We need the first pinion of a sweeping brush's gearbox. It sits on the shaft of a small DC motor. Measure everything from the motor's mounting face.

- The shaft is 2 mm across, 1.5 mm over its flat, and ends at 6 mm.
- A boss round the shaft stands 1.5 mm high.
- The motor goes into the gearbox with the pinion already on it, through a hole of 6.5 mm.
- The mating gear is nylon: 56 teeth, module 0.5, 20°, shifted in by 0.35 module, 16.5 mm away, with teeth from 1.9 to 5 mm.
- The gearbox floor is at 9.7 mm.

The motor runs at about 4,800 rpm. A stalled brush loads the pinion with 4 mN·m. It must not creep along the shaft or slip on it, and an operator must be able to press it home without a gauge. Yearly need: 200,000.

A distance of 16.5 mm at module 0.5 makes 66 teeth, so this pinion has 10. So few teeth undercut badly; shifting them out by 0.35 module relieves that and thickens the roots. The tip diameter becomes 6.3 mm, which still passes the 6.5 mm hole.

The load is light: 4 mN·m / 2.5 mm = 1.6 N. Moulded acetal carries it, runs quietly on nylon and costs far less than a cut brass pinion.

The bore is 0.06 mm under the shaft, both across the round and over the flat, so the flat carries the torque and the squeeze holds the pinion in place. The wall from bore to tooth root is about 1.1 mm. The far end is closed by a 1 mm cap. The operator presses until the shaft meets the cap, and the pinion then spans 1.7 to 7 mm, past both sides of the mating teeth and 0.2 mm clear of the motor's boss. A cone at the mouth guides the shaft in.

The part in FreeCAD (millimetres):

```python
"""Brush pinion. z = 0 is the gearbox floor; the motor's mounting face lies at z = 9.7, and its shaft points down."""

import FreeCAD as App
import Part
from FreeCAD import Vector
from math import acos, cos, pi, radians, sin, tan

SHIFT, BACKLASH, LEAD_IN = 0.35, 0.12, 0.35
MOTOR_SHAFT = 2
MOTOR_FLAT = 1.5
SHAFT_ENDS, PINION_CAP = (7, 6), 1  # the shafts of wheel and brush motor; a pinion is pressed on up to its cap
BRUSH_STAGES = ((0.5, 10, 56), (0.6, 10, 54))
BOX_ROOF = 8.2
BOX_WALL = 1.5
BOX_TOP = BOX_ROOF + BOX_WALL


def teeth(module, count, driver):
    """Involute teeth, 20 degrees. A driver is shifted out and has a tooth on +x; a follower is shifted in and has a gap there."""
    shift, press = SHIFT if driver else -SHIFT, radians(20)
    pitch = module * count / 2
    base, root, tip = pitch * cos(press), pitch - (1.25 - shift) * module, pitch + (0.95 + shift) * module

    def roll(r):
        angle = acos(min(base / r, 1))
        return tan(angle) - angle

    def half(r):
        return (pi / 2 + 2 * shift * tan(press) - BACKLASH / 2 / module) / count + roll(pitch) - roll(r)

    def spot(r, way, mid):
        angle = mid + way * half(r)
        return Vector(r * cos(angle), r * sin(angle), 0)

    start, edges = max(base, root), []
    for k in range(count):
        mid = (2 * k + (not driver)) * pi / count
        rear = [spot(r, -1, mid) for r in (start, (2 * start + tip) / 3, tip)]
        front = [spot(r, 1, mid) for r in (tip, (2 * start + tip) / 3, start)]
        if start > root:
            edges.append(Part.makeLine(spot(root, -1, mid), rear[0]))
        edges.append(Part.Arc(*rear).toShape())
        edges.append(Part.makeLine(rear[-1], front[0]))
        edges.append(Part.Arc(*front).toShape())
        if start > root:
            edges.append(Part.makeLine(front[-1], spot(root, 1, mid)))
        edges.append(Part.makeLine(spot(root, 1, mid), spot(root, -1, mid + 2 * pi / count)))
    return Part.Face(Part.Wire(edges))


def flatted(under, z0, z1):
    """A motor's shaft with its flat, or the bore that is so much under it."""
    shaft = Part.makeCylinder((MOTOR_SHAFT - under) / 2, z1 - z0, Vector(0, 0, z0))
    flat = MOTOR_FLAT - (MOTOR_SHAFT + under) / 2
    return shaft.cut(Part.makeBox(MOTOR_SHAFT - flat, 2 * MOTOR_SHAFT, z1 - z0, Vector(flat, -MOTOR_SHAFT, z0)))


def pinion_bore(mouth, floor):
    r = MOTOR_SHAFT / 2
    return [flatted(0.06, floor, mouth), Part.makeCone(r / 3, r + LEAD_IN, 1, Vector(0, 0, mouth - 1))]


(m, count, _), mouth, floor = BRUSH_STAGES[0], BOX_ROOF - 0.2, BOX_TOP - SHAFT_ENDS[1]
bottom = floor - PINION_CAP
pinion = teeth(m, count, True).extrude(Vector(0, 0, mouth - bottom))
pinion.translate(Vector(0, 0, bottom))
for tool in pinion_bore(mouth, floor):
    pinion = pinion.cut(tool)

result = pinion.removeSplitter()
Part.show(result)
```
